A brushless motor's angle is read by a magnetic sensor behind it. A carrier is needed to hold the sensor's magnet on the motor's rear shaft. All distances are from the motor's rear face.

- Shaft: 2 mm across, standing out 2.5 mm, turning at up to 3,200 rpm.
- Magnet: 6 mm across, 2.5 thick, magnetised across its diameter. Its free face must lie at 5 mm, on the shaft's axis.
- Sensor board: begins at 7 mm.
- Two hexagon spacers, 4 mm across flats, stand 7 mm either side of the axis.
- The carrier must not touch the motor's still face or disturb the magnet's field.
- 800 a year.

Steel would draw the magnet's field aside, so the hub is brass, turned from C360 bar. Shaft bore and magnet seat are cut in one chucking, which keeps the magnet on the axis.

The hub is 4.2 mm long and starts 0.3 mm off the motor. The magnet sits 2 mm deep and stands 0.5 mm proud: 0.3 + 4.2 + 0.5 puts its face at 5 mm.

The bore is 2.02 mm and leaves 2.2 mm of length to bond to the shaft, whose end comes level with the floor of the seat. The seat is 6.1 mm across, with room for adhesive.

An outside diameter of 8 mm leaves nearly 1 mm of wall round the magnet and clears the spacers by 0.7 mm, even if a hexagon's corner points inwards. The rims are chamfered 0.3 mm to lead shaft and magnet in.

The part in CadQuery (millimetres):

```python
"""Magnet hub. Its magnet end lies on z = 0, 4.5 mm from the motor's rear face, and z points towards the motor."""

import cadquery as cq

LEAD_IN = 0.3
MAGNET_D = 6
MAGNET_SUNK = 2
MAGNET_PLAY = 0.1
HUB_D = 8
HUB_L = 4.2
HUB_BORE = 2.02

hub = (
    cq.Workplane("XY")
    .circle(HUB_D / 2)
    .circle(HUB_BORE / 2)
    .extrude(HUB_L)
    .faces("<Z")
    .workplane()
    .hole(MAGNET_D + MAGNET_PLAY, MAGNET_SUNK)
    .faces("<Z or >Z")
    .edges()
    .chamfer(LEAD_IN)
)

result = hub
```
